A 6 mm lead runs alongside a small optical housing and has to lie in an open rest that travels with it. The housing's vertical side wall is the datum, with two M2.5 threads 12 mm apart on a level line. The lead runs parallel to the wall, about 31 mm out, and its rest should be some 6.5 mm above the line of the threads. Space ends 45 mm from the wall. A fitter may lean on the outer edge with 50 N downward, and no permanent bend may remain. The air is that of a clean room, and 120 pieces are wanted a year.

An open rest at a distance from a wall is a natural job for one bent strip: laser-cut, four bends, no tool to pay for. I choose 5052-H32, which bends without cracking at an inside radius equal to its 2 mm thickness, and leave it bare.

The strip is 26 mm wide, room for the two screws. It climbs 18 mm up the wall, runs 17 mm out, drops at 45° into the trough and ends in a lip at 70°, which keeps the lead in. The trough's floor has about 6.2 mm of flat for the 6 mm lead. The lip ends 40 mm from the wall.

The weakest section is across the two 2.9 mm screw holes: 50 N × 39 mm / (20.2 × 2² / 6 mm³) = 145 MPa. Yield is at least 160 MPa, so it holds with little to spare.

The part in OpenSCAD (millimetres):

```openscad
// Rear bracket.

$fn = 96;

eps = 0.01;

CLEAR_M2_5 = 2.9;  // ISO 273 medium
TROUGH_W = 26;
TROUGH_T = 2;
TROUGH_R = 2;
TROUGH_LEGS = [[18, 90], [17, 0], [12, -45], [9.5, 0], [9.5, 70]];  // length and heading along the middle of the sheet
TROUGH_SCREWS = [[10, 4], [22, 4]];  // y, z

function heading(a) = [cos(a), sin(a)];

// The point on the middle of the strip where leg k starts, bends left sharp.
function joint(start, legs, k) =
    k == 0 ? start : joint(start, legs, k - 1) + legs[k - 1][0] * heading(legs[k - 1][1]);

// The arc of one bend at the corner, on the left (side = 1) or right (side = -1) of the strip.
function bend(corner, before, after, thickness, radius, side) =
    let (
        turn = sign(after - before),
        middle = radius + thickness / 2,
        centre = corner + turn * middle / cos((after - before) / 2) * heading((before + after) / 2 + 90),
        r = middle - side * turn * thickness / 2,
        steps = ceil(abs(after - before) * $fn / 360)
    )
    [for (i = [0:steps]) centre + r * heading(before + (after - before) * i / steps - turn * 90)];

// One long edge of the strip, from start to end.
function strip_side(start, legs, thickness, radius, side) =
    let (n = len(legs))
    concat(
        [start + side * thickness / 2 * heading(legs[0][1] + 90)],
        [for (k = [1:n - 1])
            each bend(joint(start, legs, k), legs[k - 1][1], legs[k][1], thickness, radius, side)],
        [joint(start, legs, n) + side * thickness / 2 * heading(legs[n - 1][1] + 90)]
    );

// The edge of a strip whose middle runs along legs (length, heading), with that inside radius at each bend.
module bent_section(start, legs, thickness, radius) {
    right = strip_side(start, legs, thickness, radius, -1);
    left = strip_side(start, legs, thickness, radius, 1);
    polygon(concat(right, [for (i = [len(left) - 1:-1:0]) left[i]]));
}

difference() {
    translate([0, TROUGH_W, 0])
        rotate([90, 0, 0])
            linear_extrude(height = TROUGH_W)
                bent_section([TROUGH_T / 2, 0], TROUGH_LEGS, TROUGH_T, TROUGH_R);

    for (at = TROUGH_SCREWS)
        translate([-eps, at[0], at[1]])
            rotate([0, 90, 0])
                cylinder(d = CLEAR_M2_5, h = TROUGH_T + 2 * eps);
}
```
